The front end of an inert test drone, needed once a year. People handle the drone at a basin and push it tail first into a tube.

- It closes an ABS body of 70 mm outside diameter. The body's front face is the datum.
- The body has a seat 50 mm across and 26 mm deep, with a 48 mm air space behind it. The joint must keep water out of that space for good.
- The outside should run into the body without a step and look like an aircraft's nose.
- Length ahead of the datum at most 150 mm.
- No sharp point: hands push on it.
- It must add little mass, as the drone has to float.

ABS, the body's own plastic, lets solvent cement make the watertight joint. The shape is round and only one is needed, so it is turned from bar.

A spigot 49.9 mm across and 25 mm long enters the seat. That leaves 0.05 mm a side for cement and 1 mm at the bottom, so the shoulder closes on the body's face before the spigot bottoms. A 1 mm chamfer starts it. The spigot is turned first and then holds the piece for the outside, which keeps the two concentric.

The outside is an ogive 130 mm long that arrives parallel to the axis at 70 mm, so there is no step or crease at the joint. The tip has an 8 mm radius for the hand that pushes on it. I leave the nose solid, which is the heavy choice: with its spigot it is 0.34 litres of ABS, about 0.36 kg, and it displaces about 0.29 litres ahead of the datum, so the body's air space must carry the other 0.07 kg. Hollowing would gain the full weight of the plastic taken out: a 38 mm hole bored 90 mm deep from the spigot's end would save about 0.11 kg. The drone floats without that, as the whole of it weighs about 2.1 kg and displaces about 2.5 litres, which leaves some 0.4 kg to spare.

The part in CadQuery (millimetres):

```python
"""Dummy nose."""

import math

import cadquery as cq

BREAK = 0.5  # chamfer on turned edges
BODY_D = 70
NOSE_SEAT_D = 50
NOSE_LEN, NOSE_TIP_R, NOSE_SPIGOT = 130, 8, 25
NOSE_PLAY = 0.1


def on_arc(center, radius, angle):
    """The point of an arc at an angle in radians."""
    return center[0] + radius * math.cos(angle), center[1] + radius * math.sin(angle)


# A round tip that runs into a tangent ogive.
long, wide = NOSE_LEN - NOSE_TIP_R, BODY_D / 2 - NOSE_TIP_R
between = (long**2 + wide**2) / (2 * wide)
turn = math.atan2(long, between - wide)
tip_center = (0, -long)
ogive_center = (wide - between, 0)

spigot = (NOSE_SEAT_D - NOSE_PLAY) / 2
nose = (
    cq.Workplane("XZ")
    .moveTo(0, -NOSE_LEN)
    .threePointArc(
        on_arc(tip_center, NOSE_TIP_R, -(math.pi / 2 + turn) / 2),
        on_arc(tip_center, NOSE_TIP_R, -turn),
    )
    .threePointArc(
        on_arc(ogive_center, between + NOSE_TIP_R, -turn / 2),
        (BODY_D / 2, 0),
    )
    .lineTo(spigot, 0)
    .lineTo(spigot, NOSE_SPIGOT)
    .lineTo(0, NOSE_SPIGOT)
    .close()
    .revolve(360, (0, 0), (0, 1))
    .faces(">Z")
    .edges()
    .chamfer(2 * BREAK)
)

result = nose
```
